Closes the rear of a 60 mm stepper motor and holds the shaft's rear bearing. Stations are mm behind the stator's rear face.
- Stator: 36 mm H6 bore; the rotor runs in it with a radial gap of 0.08 mm and ends at station -2.
- Bearing: 26 mm outside, 8 mm wide, from -1 to 7. It carries 61 N sideways and must not creep along the axis when the shaft is pulled with 10 N.
- Coil ends and circuit board: from 19.3 to 26.9 mm from the axis, back to station 5.
- Five 1.7 mm leads at 2 mm pitch leave at the top at station 5.3, through a rubber grommet.
- A steel plate lies against station 9; a 21.98 mm brake spigot passes it and enters 1.5 mm.
- Four M3 tie screws pass at (±26, ±16.5).
- 20,000 a year.

The air gap rules this piece. A spigot of 35.98 mm enters the stator's bore, and it is turned in one chucking with the 26 mm bearing seat, so the two share an axis within a 0.025 mm zone.

The rest is a die casting in A380: 1.5° of draft outside, 2° in the cored room, and 0.4 mm of stock on turned faces. The room's wall lies about 27.2 mm from the axis, just clear of the coil ends.

To fix the bearing I bond it. A groove 4 mm wide and 0.1 mm deep holds retaining compound: π × 26 × 4 = 327 mm², or 650 N at 2 MPa. The plain lands on both sides, 1.7 mm of contact each, still centre the ring and carry the 61 N at 0.7 MPa.

The leads' notch is a dovetail, narrower outside, and open toward the stator. The grommet drops in from there and the stack traps it. A 22 mm hole at the rear takes the brake's spigot.

The model, in FreeCAD:

```python
"""Rear bell."""

from math import acos, cos, degrees, hypot, radians, sin, tan

import FreeCAD as App
import Part
from FreeCAD import Vector

FRAME, BODY_D, FLUTE_R, FLUTE_EDGE_R = 60, 68, 5.5, 1
MOUNT_PITCH = 50
TIE_X = 26
TIE_Y = 16.5
M3_CLEAR = 3.4
LEAD_IN = 0.3
SLIP = 0.02
DRAFT = 1.5
CORE_DRAFT = 2
STOCK = 0.4
CAST_R = 0.8
FRONT_L = 10
STACK_L = 25
BELL_L = 9
STACK_AT = FRONT_L
BELL_AT = STACK_AT + STACK_L
PLATE_AT = BELL_AT + BELL_L
BEARING_D = 26
BEARING_W = 8
WELL_R = 27.2
SEAT_FLOOR = 2
SPIGOT_L = 1.5
BELL_BORE = 22
REAR_BEARING_AT = PLATE_AT - SEAT_FLOOR - BEARING_W
BOND_W, BOND_DEPTH, BOND_RAMP = 4, 0.1, 0.5  # groove for retaining compound in the rear seat
BORE_D = 36
SHOE = 20
GROMMET_W, GROMMET_FOOT, GROMMET_Y = 13, 15, 27
HALF = FRAME / 2
AXIS = Vector(0, 0, 1)


def corners(x, y):
    return [(x, y), (-x, y), (-x, -y), (x, -y)]


def lean(length, angle):
    return length * tan(radians(angle))


def polar(radius, angle, z):
    return Vector(radius * cos(radians(angle)), radius * sin(radians(angle)), z)


TIE_SPOTS = corners(TIE_X, TIE_Y)


def closed_polygon(points):
    return Part.makePolygon(points + points[:1])


def square_outline(z, inset=0):
    """The square of the body's section."""
    return closed_polygon([Vector(x, y, z) for x, y in corners(HALF - inset, HALF - inset)])


def fluted_outline(z, inset=0):
    """The turned-off corners of the body's section, fluted for the mounting screws."""
    outer, flute_r, edge_r = BODY_D / 2 - inset, FLUTE_R + inset, FLUTE_EDGE_R - inset
    mount_r = hypot(MOUNT_PITCH / 2, MOUNT_PITCH / 2)
    # The flute's edges are rounded about centres at this radius and this angle from the screw
    centre_r, reach = BODY_D / 2 - FLUTE_EDGE_R, FLUTE_R + FLUTE_EDGE_R
    swing = degrees(acos((centre_r**2 + mount_r**2 - reach**2) / (2 * centre_r * mount_r)))

    edges = []
    for angle in (45, 135, 225, 315):
        mount = polar(mount_r, angle, z)
        rounds = []
        for side in (angle - swing, angle + swing):
            centre = polar(centre_r, side, z)
            on_body = polar(outer, side, z)
            on_flute = mount + (centre - mount) * (flute_r / reach)
            middle = centre + (on_body + on_flute - centre * 2).normalize() * edge_r
            rounds.append((on_body, middle, on_flute))
        (a, b, c), (f, e, d) = rounds
        edges += [
            Part.Arc(a, b, c).toShape(),
            Part.Arc(c, polar(mount_r - flute_r, angle, z), d).toShape(),
            Part.Arc(d, e, f).toShape(),
            Part.Arc(f, polar(outer, angle + 45, z), polar(outer, angle + 90 - swing, z)).toShape(),
        ]
    return Part.Wire(edges)


def grommet_outline(z, inset=0, over=2):
    """The dovetail that holds the motor leads' grommet."""
    slope = (GROMMET_FOOT - GROMMET_W) / 2 / (HALF - GROMMET_Y)
    low, high = GROMMET_Y - over + inset, HALF + over - inset
    side = GROMMET_FOOT / 2 - inset * hypot(1, slope)
    foot, top = side - slope * (low - GROMMET_Y), side - slope * (high - GROMMET_Y)
    return closed_polygon([Vector(-foot, low, z), Vector(foot, low, z), Vector(top, high, z), Vector(-top, high, z)])


def drafted(outline, start, end, angle):
    """The outline extruded from one z to another, narrowing on the way."""
    sections = [outline(start), outline(end, lean(abs(end - start), angle))]
    if end < start:
        sections.reverse()
    return Part.makeLoft(sections, True, True)


def revolved(points):
    """A section of (radius, z) points, revolved."""
    section = Part.Face(closed_polygon([Vector(radius, 0, z) for radius, z in points]))
    return section.revolve(Vector(0, 0, 0), AXIS, 360)


def rounded(solid, z, radius=CAST_R):
    """The revolved solid with its circular edges at z rounded."""
    return solid.makeFillet(radius, [e for e in solid.Edges if abs(e.CenterOfMass.z - z) < 0.01])


def core_pin(d, start, end, angle=CORE_DRAFT, blind=False):
    length = end - start
    pin = Part.makeCone(d / 2, d / 2 - lean(length, angle), length, Vector(0, 0, start))
    return rounded(pin, end) if blind else pin


def bell_well(face, floor, way):
    """The cast room for the coil ends; way is the side on which the stator lies."""
    top = face + way * (SPIGOT_L + STOCK)
    taper, boss = lean(abs(top - floor), CORE_DRAFT), BORE_D / 2 + STOCK
    well = revolved([(boss, top), (boss + taper, floor), (WELL_R - taper / 2, floor), (WELL_R + taper / 2, top)])
    return rounded(well, floor)


def bell_register(face, way):
    """The turned face for the stator and the undercut spigot that enters its bore, from the outside in."""
    r = (BORE_D - SLIP) / 2
    steps = [(FRAME * 0.6, 0), (WELL_R - 1, 0), (r + 2, -LEAD_IN), (r, -LEAD_IN), (r, SPIGOT_L - LEAD_IN), (r - LEAD_IN, SPIGOT_L)]
    return [(radius, face + way * z) for radius, z in steps]


def bell_cut(face, floor, way):
    """What the lathe takes from a bell's stator side, bar the compound's groove, with the 26 H7 seat for a 6000 bearing."""
    tip, seat, register = face + way * SPIGOT_L, BEARING_D / 2, bell_register(face, way)
    return revolved([*register, (seat + LEAD_IN, tip), (seat, tip - way * LEAD_IN), (seat, floor), (0, floor),
                     (0, tip + way), (register[0][0], tip + way)])


def rear_bell_casting():
    boss_top, floor = -SPIGOT_L - STOCK, BELL_L - SEAT_FLOOR
    casting = drafted(fluted_outline, BELL_L + STOCK, -STOCK, DRAFT)
    casting = casting.common(drafted(square_outline, BELL_L + STOCK, -STOCK, DRAFT))
    casting = casting.fuse(Part.makeCylinder(SHOE, -boss_top, Vector(0, 0, boss_top)))
    casting = casting.cut(bell_well(0, floor, -1))
    casting = casting.cut(core_pin(BEARING_D - 2 * STOCK, boss_top, floor - STOCK, blind=True))
    casting = casting.cut(core_pin(BELL_BORE - 2 * STOCK, floor - STOCK, BELL_L + STOCK))
    # Notch for the motor leads
    casting = casting.cut(drafted(grommet_outline, -STOCK, floor, CORE_DRAFT))
    return casting.removeSplitter()


def bond_groove():
    """Holds the compound that locks the rear bearing, as (radius, z) points; the lands on both sides centre the ring."""
    seat, start = BEARING_D / 2, REAR_BEARING_AT - BELL_AT + (BEARING_W - BOND_W) / 2
    return [(seat, start), (seat + BOND_DEPTH, start + BOND_RAMP), (seat + BOND_DEPTH, start + BOND_W - BOND_RAMP), (seat, start + BOND_W)]


bell = rear_bell_casting()
bell = bell.cut(bell_cut(0, BELL_L - SEAT_FLOOR, -1))
bell = bell.cut(revolved(bond_groove()))
bell = bell.cut(Part.makeBox(2 * FRAME, 2 * FRAME, BELL_L, Vector(-FRAME, -FRAME, BELL_L)))
bell = bell.cut(Part.makeCylinder(BELL_BORE / 2, 2 * BELL_L, Vector(0, 0, -BELL_L / 2)))
bell = bell.cut(Part.makeCone(BELL_BORE / 2, BELL_BORE / 2 + LEAD_IN, LEAD_IN, Vector(0, 0, BELL_L - LEAD_IN)))
for x, y in TIE_SPOTS:
    bell = bell.cut(Part.makeCylinder(M3_CLEAR / 2, 2 * BELL_L, Vector(x, y, -BELL_L / 2)))

result = bell.removeSplitter()
Part.show(result)
```
